In our helicopter's tail drive, an upright 6 mm shaft turns a mitre gear that meets a second one on the boom's axis. Design the block that holds the shaft's upper bearing and also fixes the boom's position, since both decide the gear mesh.

Datum: where shaft axis and boom axis cross.
- Bearing 6 x 13 x 5 mm, lower face 16 mm above the datum. The gear pushes it upwards.
- Side plates 60 mm apart inside, each with M3 screws 12 mm before and behind the shaft, 20 mm above the datum.
- Boom 25 mm across, with a 4 mm pin hole in its top, 40 mm behind the shaft.
- Pin: a shoulder screw, 4 x 14 mm, from above. It must reach 2.5 mm into the boom, where its M3 end screws into the bearing sleeve inside.

Tooth load is about 80 N at 6,750 rpm. Build rate: 20 a year.

Bearing and boom pin belong in one piece, because any joint between them would add its play to the mesh. I mill it from 6061 in two set-ups, then drill the ends.

The body is 8 mm thick: a 5 mm seat and a 3 mm lip with an 11 mm bore. The seat opens downwards, so the gear's push drives the bearing against the lip. Each end is 32 mm long where it meets a plate, with two M3 threads 8.5 mm deep.

A tongue runs back and narrows to 12 mm. Under it a pad 10 mm wide reaches down to the top of the boom, 12.5 mm above the axis. The pin hole through tongue and pad is 11.5 mm long, so the 14 mm shoulder projects by the 2.5 mm asked for. The screw draws the boom up against the pad.

The part in build123d (millimetres):

```python
"""Take-off block. Carries the take-off's mitre gear; the boom is pinned up against the pad on its tongue, which sets the other gear.

Drawn upside down: z points down from the middle of the body, on the shaft's axis 20 mm above the datum; x points back along the boom.
"""

from build123d import *

HALF_GAP = 30
MODULE = 1
MAIN_TEETH = 118
PINION_TEETH = 12
TAIL_TEETH = 108
SPUR_TEETH = 24
MITRE_BACK = 16
MOTOR_X = -MODULE * (MAIN_TEETH + PINION_TEETH) / 2
TAKEOFF_X = MODULE * (TAIL_TEETH + SPUR_TEETH) / 2
SHAFT_BLOCK_T, SHAFT_BLOCK_SCREWS = 8, 24
SHAFT_SEAT = 12.99
SHAFT_BLOCKS = [(MOTOR_X, 278, 1), (TAKEOFF_X, 274, 1), (TAKEOFF_X, 322, -1)]
PIVOT_D = 4
BOOM_Z = 302
BOOM_D = 25
TAIL_X = 1052
SLEEVE_FLANGE = 13
DRIVE_ENDS = (TAKEOFF_X + MITRE_BACK, TAIL_X - MITRE_BACK)
BOOM_X = (DRIVE_ENDS[0] + SLEEVE_FLANGE, DRIVE_ENDS[1] - SLEEVE_FLANGE)
LOCK_IN = 11
Y = Vector(0, 1, 0)
Z = Vector(0, 0, 1)
ON_BASE = (Align.CENTER, Align.CENTER, Align.MIN)
BOOM_PIN_X = (BOOM_X[0] + LOCK_IN, BOOM_X[1] - LOCK_IN)


def outline(points, radius=0):
    """A closed outline; a third number in a point rounds that corner."""
    if sum(a[0] * b[1] - b[0] * a[1] for a, b in zip(points, points[1:] + points[:1])) < 0:
        points = points[::-1]
    with BuildSketch() as sketch:
        Polygon(*[p[:2] for p in points], align=None)
        for p in points:
            if r := p[2] if len(p) > 2 else radius:
                fillet(sketch.vertices().sort_by_distance((p[0], p[1], 0))[0], r)
    return sketch.sketch


def window(x0, x1, y0, y1, radius=3):
    return outline([(x0, y0), (x1, y0), (x1, y1), (x0, y1)], radius)


def holes(points, way, d, depth, mode=Mode.SUBTRACT):
    with Locations(*[Plane(p, z_dir=way).location for p in points]):
        Cylinder(d / 2, depth, align=ON_BASE, mode=mode)


def seat(at, way, d, depth, lead_in=0.4):
    """A bore for a bearing, bush or shaft, with its lead-in."""
    holes([at], way, d, depth)
    with Locations(Plane(at, z_dir=way).location):
        Cone(d / 2 + lead_in, d / 2, lead_in, align=ON_BASE, mode=Mode.SUBTRACT)


def end_holes(xs, z):
    """Tapped M3 holes in the two faces that meet the side plates."""
    for side in (-1, 1):
        holes([(x, side * HALF_GAP, z) for x in xs], -side * Y, 3, 8.5)


def shaft_carrier(plan, screws):
    with BuildPart() as piece:
        extrude(plan, amount=SHAFT_BLOCK_T / 2, both=True)
        holes([(0, 0, -SHAFT_BLOCK_T / 2)], Z, 11, SHAFT_BLOCK_T)
        seat((0, 0, SHAFT_BLOCK_T / 2), -Z, SHAFT_SEAT, 5)
        end_holes([s * SHAFT_BLOCK_SCREWS / 2 for s in screws], 0)
    return piece.part


pin_x, pad = BOOM_PIN_X[0] - TAKEOFF_X, SHAFT_BLOCKS[2][1] - BOOM_Z - BOOM_D / 2
half = [(-10, 12, 6), (-16, 19, 2), (-16, HALF_GAP, 1), (16, HALF_GAP, 1), (16, 14, 6), (pin_x + 6, 6, 3)]
with BuildPart() as piece:
    add(shaft_carrier(outline(half + [(x, -y, r) for x, y, r in half[::-1]]), (-1, 1)))
    extrude(window(pin_x - 14, pin_x + 5, -5, 5), amount=pad)
    holes([(pin_x, 0, pad)], -Z, PIVOT_D, pad + SHAFT_BLOCK_T / 2)

result = piece.part
```
